Hot fat drips from a turning meat stack. This sheet forms the floor and sides of the tray that catches it, between the spit and the gas cooker behind. Positions are from the spit's axis.

- The floor reaches from 144 mm left to 165 mm right, and from 100 mm in front to 347 mm behind.
- The spit's fixed bearing housing, 52 mm across, passes through it. The hub, just as wide, turns 4 mm above the floor.
- Separate front and back walls, 15 mm high, are welded on later. They fit sides that rise outward at 47 degrees to the floor on the left and 37 on the right.
- In place the tray falls 1 degree toward the front, where it drains.
- On the left the lip of a separate, level shield reaches down to the slope, as far back as 111 mm behind the axis. At that end it lies on the slope, its lower edge 38 mm up it. At the tray's front the edge is 41 mm up the slope, and 2.5 mm off it.
- On the right a separate rim hangs over the tray's front corner, and ends 63 mm in front of the axis. Its lower edge is 180 mm to the right and 14 mm above the floor, and it slopes up and outward from there.
- The cooker slides and tilts over the back of the tray: the left side may rise 18 mm over the last 170 mm, the right one 24 mm over the last 100.
- It is lifted out and washed nightly. 300 a year.

The tray is carried to the sink every night, so it should be light and have few inner corners: one sheet of 1 mm 304, laser cut, with a single bend on each side.

The left side is 45 mm up the slope, so it reaches 7 mm under the shield's lip at the lip's back end and 4 mm at the tray's front, and fat can't run behind it. Further back it drops to 22 mm, a rise of 16 mm, to let the cooker pass. The right side has no shield, so it climbs to 77 mm along its slope, a rise of 46 mm, beside the spit. From there it falls away to 26 mm at the back. At the very front it is only 28 mm, to stay under the rim.

The hole for the housing and the hub is 56 mm, 2 mm clear all round. A collar is welded on it afterwards to hold the fat back. Laser cutting makes these uneven edges at no extra tooling.

The model, in OpenSCAD:

```openscad
/* Rear tray. x = 0, y = 0 is the spit's axis; z = 0 is what the machine stands on, 157 mm below this floor.
Drawn level, without its fall of 1 degree. Both sides are low at the back, where the tilted cooker passes over them; the right one is highest behind the rim. */

$fn = 96;
eps = 0.1;

TRAY_T = 1.0;

HUB_D = 52;
RIM_RIGHT_BACK = -63;
TRAY_Z = 157;
TRAY_X = [-144, 165];
TRAY_Y = [-101, 348];
TRAY_SLOPES = [47, 37];
COLLAR_BORE = HUB_D + 4;

left = TRAY_SLOPES[0];
right = TRAY_SLOPES[1];
front = TRAY_Y[0];
back = TRAY_Y[1];
flange_left = 45;
flange_right = 78;
bend_r = TRAY_T;  // inside the bend

wastes = [
    [TRAY_X[0], 180 - left, [[51, 130], [51, back], [22, back], [22, 170, 10]]],
    [TRAY_X[1], right, [[28, front], [85, front], [85, back], [26, back], [37, 235],
                        [77, -10, 10], [28, RIM_RIGHT_BACK + 1, 5]]]
];

function polar(radius, angle, centre = [0, 0]) =
    centre + radius * [cos(angle), sin(angle)];

function arc(centre, r, from, to, steps = 24) =
    [for (k = [0 : steps]) polar(r, from + (to - from) * k / steps, centre)];

function xy(p) = [p[0], p[1]];
function unit(v) = v / norm(v);

// The points that round a corner between its neighbours.
function rounded(here, before, after, r) =
    let (a = unit(before - here),
         b = unit(after - here),
         half = acos(a * b) / 2,
         centre = here + unit(a + b) * r / sin(half),
         start = here + a * r / tan(half) - centre,
         from = atan2(start[1], start[0]),
         turn = sign(a[1] * b[0] - a[0] * b[1]) * (180 - 2 * half))
    arc(centre, r, from, from + turn);

// A face from its corners; a third number rounds that corner.
module outline(points) {
    count = len(points);
    polygon([
        for (k = [0 : count - 1])
            let (p = points[k])
            each len(p) < 3
                ? [p]
                : rounded(xy(p), xy(points[(k + count - 1) % count]), xy(points[(k + 1) % count]), p[2])
    ]);
}

// The bent sheet, seen from the front; the flanges are measured from the sharp outer corners.
module section() {
    outer_r = bend_r + TRAY_T;
    hinge_left = [TRAY_X[0] + outer_r * tan(left / 2), outer_r];
    hinge_right = [TRAY_X[1] - outer_r * tan(right / 2), outer_r];
    tip_left = polar(flange_left, 180 - left, [TRAY_X[0], 0]);
    tip_right = polar(flange_right, right, [TRAY_X[1], 0]);
    polygon(concat(
        [tip_left],
        arc(hinge_left, outer_r, 270 - left, 270),
        arc(hinge_right, outer_r, 270, 270 + right),
        [tip_right, polar(TRAY_T, 90 + right, tip_right)],
        arc(hinge_right, bend_r, 270 + right, 270),
        arc(hinge_left, bend_r, 270, 270 - left),
        [polar(TRAY_T, 90 - left, tip_left)]
    ));
}

difference() {
    translate([0, back - TRAY_T, TRAY_Z])
        rotate([90, 0, 0])
            linear_extrude(back - front - 2 * TRAY_T)
                section();

    for (w = wastes)
        translate([w[0], 0, TRAY_Z])
            rotate([0, -w[1], 0])
                translate([0, 0, -2])
                    linear_extrude(4)
                        outline(w[2]);

    translate([0, 0, TRAY_Z - eps])
        cylinder(d = COLLAR_BORE, h = TRAY_T + 2 * eps);
}
```
